A drone's motor pod is a tube, 88 mm outside, 84 inside and 54 long, open at both ends, with 0.5 mm chamfers at the bore's mouths; each end needs a closure that carries a motor outside and its speed controller inside. With the tube's rim as datum, four 2.7 mm holes pass radially through its wall 3 mm below the rim, at 45 degrees and every 90 after. The motor is sealed and has a flat foot 78 mm across with four M4 threads on a 32 mm square; its three leads, 11 mm across side by side, pass 28.5 mm off centre, midway between two threads. The controller, 23 × 60 × 11 mm on a 41 mm square base, has holes to match and gives off about 15 W. At one side a lens begins 8.6 mm below the rim. The rotor pulls with up to 62 N and twists with 2.7 N m. Spray must stay out. Yearly need: 600.

It must seal, carry thrust and shed heat, so it is 6061: turned, then milled and drilled, and anodised. The controller lies flat on the inside of a 3 mm floor, which conducts its heat to the exposed rim and the pod's wall, in the rotor's wash.

A lip 2 mm thick sits on the rim, and an 83.92 mm spigot enters the tube by 8.3 mm. One 1.5 mm O-ring runs round the spigot below the screws, and another lies in the face under the motor's foot. The bolt holes and the 12 mm lead hole are inside that second ring, and the radial M2.5 threads are blind, so no hole bypasses a seal. But on its way in the spigot's ring, squeezed by 0.35 mm, crosses the tube's four screw holes and springs out into them, and sharp edges there can cut it. The tube's designer is asked to round these edges inside the bore by 0.4 mm, and the ring is greased before it goes in. In the lead hole the leads have at most 0.5 mm beside them, and sharp edges would chafe them: both edges are rounded by 0.5 mm.

Each of the four radial screws carries 62 / 4 = 16 N of thrust and 2.7 / 0.042 / 4 = 16 N of twist, about 22 N together. A 71 mm recess clears the controller. Four arc pockets between the threads lighten the rim.

CAD program (OpenSCAD, mm):

```openscad
// Motor plate. Closes one end of a pod: the motor stands on it, the controller lies against its inside. Its radial threads are
// blind and lie outside the spigot's ring; its through holes lie inside the ring under the motor's foot.
// z = 0 is the motor's face, and the tube's rim lies at z = -2; POD_SCREW_Z and MOTOR_FACE are heights over the tube's middle.

$fn = 96;
FINE = 360;  // facets of the large circles
eps = 0.01;

PITCH_2_5 = 0.45;  // ISO coarse thread
CLEAR_4 = 4.5;
LEAD_IN = 0.5;
POD_D = 88;
POD_BORE = 84;
POD_H = 54;
PLATE_LIP = 2;
PLATE_FLOOR = 3;
PLATE_H = 10.3;
PLATE_RECESS = 71;
// in a plate's rim, between its threads
RIM_POCKET_R = 34;
RIM_POCKET_W = 11;
RIM_POCKET_ARC = 60;
// O-rings, squeezed by 23 %
CORD = 1.5;
GROOVE_W = 2;
GROOVE_DEPTH = 1.15;
GROOVE_Z = -8;
FOOT_RING = 72;
MOTOR_FACE = POD_H / 2 + PLATE_LIP;
POD_SCREW_Z = 24;
POD_SCREW_ANGLES = [45, 135, 225, 315];
POD_THREAD = 3.7;
MOTOR_HOLES = [[16, 16], [-16, 16], [-16, -16], [16, -16]];
// the leads' hole, its edges rounded against chafing
PHASE_X = 28.5;
PHASE_HOLE = 12;
PHASE_ROUND = 0.5;

PLATE_SPIGOT = POD_BORE / 2 - 0.04;
PLATE_PROFILE = [[0, 0], [POD_D / 2 - 1.4, 0], [POD_D / 2, -1.4], [POD_D / 2, -PLATE_LIP], [PLATE_SPIGOT, -PLATE_LIP],
                 [PLATE_SPIGOT, LEAD_IN - PLATE_H], [PLATE_SPIGOT - LEAD_IN, -PLATE_H], [0, -PLATE_H]];
GROOVE_D = POD_BORE - 2 * GROOVE_DEPTH;  // floor of the spigot's groove
FOOT_GROOVE_D = FOOT_RING + CORD;  // middle of the foot's groove

function polar(r, degrees) = r * [cos(degrees), sin(degrees)];

// A flat-bottomed hole, down from z = 0
module bore(d, depth) {
    translate([0, 0, -depth])
        cylinder(d = d, h = depth + eps);
}

// A blind thread, drilled three pitches deeper
module tapped(m, pitch, depth) {
    bore(m, depth);
    bore(m - pitch, depth + 3 * pitch);
}

module ring(inner, outer, h) {
    linear_extrude(h)
        difference() {
            circle(r = outer, $fn = FINE);
            circle(r = inner, $fn = FINE);
        }
}

// A slot with round ends along an arc, its middle on +x
module slot_arc(r, w, arc) {
    half = arc / 2;
    polygon([
        for (i = [0:30]) polar(r + w / 2, -half + i * arc / 30),
        for (a = [5:5:175]) polar(r, half) + polar(w / 2, half + a),
        for (i = [0:30]) polar(r - w / 2, half - i * arc / 30),
        for (a = [5:5:175]) polar(r, -half) + polar(w / 2, 180 - half + a)
    ]);
}

module rim_pockets() {
    between = 180 / len(POD_SCREW_ANGLES);
    for (angle = POD_SCREW_ANGLES)
        rotate(angle + between)
            slot_arc(RIM_POCKET_R, RIM_POCKET_W, RIM_POCKET_ARC);
}

// The recess under the floor, with the pockets in its rim
module recess() {
    translate([0, 0, -PLATE_H - eps])
        linear_extrude(PLATE_H - PLATE_FLOOR + eps)
            union() {
                circle(d = PLATE_RECESS, $fn = FINE);
                rim_pockets();
            }
}

module phase_hole() {
    r = PHASE_HOLE / 2 + PHASE_ROUND;
    rotate_extrude()
        polygon([
            [0, eps],
            [r, eps],
            for (a = [90:7.5:180]) [r, -PHASE_ROUND] + polar(PHASE_ROUND, a),
            for (a = [180:7.5:270]) [r, PHASE_ROUND - PLATE_FLOOR] + polar(PHASE_ROUND, a),
            [r, -PLATE_FLOOR - eps],
            [0, -PLATE_FLOOR - eps]
        ]);
}

module plate() {
    difference() {
        rotate_extrude($fn = FINE)
            polygon(PLATE_PROFILE);
        recess();
        translate([0, 0, GROOVE_Z - GROOVE_W / 2])
            ring(GROOVE_D / 2, POD_D / 2, GROOVE_W);
        translate([0, 0, -GROOVE_DEPTH])
            ring((FOOT_GROOVE_D - GROOVE_W) / 2, (FOOT_GROOVE_D + GROOVE_W) / 2, GROOVE_DEPTH + eps);
        for (p = MOTOR_HOLES)
            translate(p)
                bore(CLEAR_4, PLATE_FLOOR + eps);
        translate([PHASE_X, 0, 0])
            phase_hole();
        for (angle = POD_SCREW_ANGLES)
            rotate(angle)
                translate([PLATE_SPIGOT, 0, POD_SCREW_Z - MOTOR_FACE])
                    rotate([0, 90, 0])
                        tapped(2.5, PITCH_2_5, POD_THREAD);
    }
}

plate();
```
